- Shaft of a pH electrode: it holds a gel filling and protects a glass bulb at its tip.
- Outside diameter 12 mm, a laboratory standard; at least 120 mm must show below the cap. The cap takes a further 12 mm of the shaft.
- An O-ring slides over the tip and along the shaft.
- Rubber bungs, 10.8 mm across when free and 6 mm long, close both ends. They need a 10 mm bore and a positive stop. The upper one ends flush with the shaft.
- The bulb is 7 mm across and reaches from 2 to 9 mm above the tip. A porous rod ends 8 mm above the tip, and the lower bung's face is 11.5 mm above it.
- The sample must reach bulb and rod freely, and no air may stay under the bung.
- Water-based samples from acid to alkaline, 5 to 80 °C.
- 8,000 a year.

Hot samples from acid to alkaline call for polysulfone. The shape is a plain tube apart from its ends, so it is sawn from extruded stock, 12 mm outside and 9 mm inside, to 135 mm: 123 mm in view and 12 mm in the cap.

Each end is bored to 10 mm for its bung. The bore stops 17.5 mm from the tip and 6 mm from the top, and the 0.5 mm step is the bung's shoulder. A wall of 1 mm remains there.

The tube runs on past the lower bung as a guard for the bulb. Two crossing cuts, 4 mm wide and 12 mm deep, make four slots that let the sample in. They end 0.5 mm above the bung's face, so air under it can escape.

The tip has a 0.5 mm chamfer outside to lead the O-ring on. The body is tumbled after milling, because a burr on a slot would nick the ring.

The model, in OpenSCAD:

```openscad
// Electrode body.

$fn = 96;

eps = 0.01;

SHAFT_D = 12;  // 12 x 120 laboratory electrode
SHAFT_L = 123;
TIP_LEAD = 0.5;
GUARD_SLOT = 4;
GUARD_L = 12;
CAP_LAP = 12;
BODY_L = SHAFT_L + CAP_LAP;
SHAFT_BORE = 9;
BUNG_SEAT = 10;
BUNG_H = 6;
BUNG_LEAD = 0.5;
BUNG_Z = [GUARD_L - BUNG_LEAD, BODY_L - BUNG_H];  // the guard's slots run past the lower bung's face, so no air stays under it

module shaft() {
    rotate_extrude()
        polygon([
            [0, 0],
            [SHAFT_D / 2 - TIP_LEAD, 0],
            [SHAFT_D / 2, TIP_LEAD],
            [SHAFT_D / 2, BODY_L],
            [0, BODY_L]
        ]);
}

difference() {
    shaft();
    translate([0, 0, -eps])
        cylinder(d = SHAFT_BORE, h = BODY_L + 2 * eps);

    // each bung stops on a shoulder
    translate([0, 0, -eps])
        cylinder(d = BUNG_SEAT, h = BUNG_Z[0] + BUNG_H + eps);
    translate([0, 0, BUNG_Z[1]])
        cylinder(d = BUNG_SEAT, h = BUNG_H + eps);

    // the slotted guard round the bulb
    for (a = [0, 90])
        rotate([0, 0, a])
            cube([GUARD_SLOT, 2 * SHAFT_D, 2 * GUARD_L], center = true);
}
```
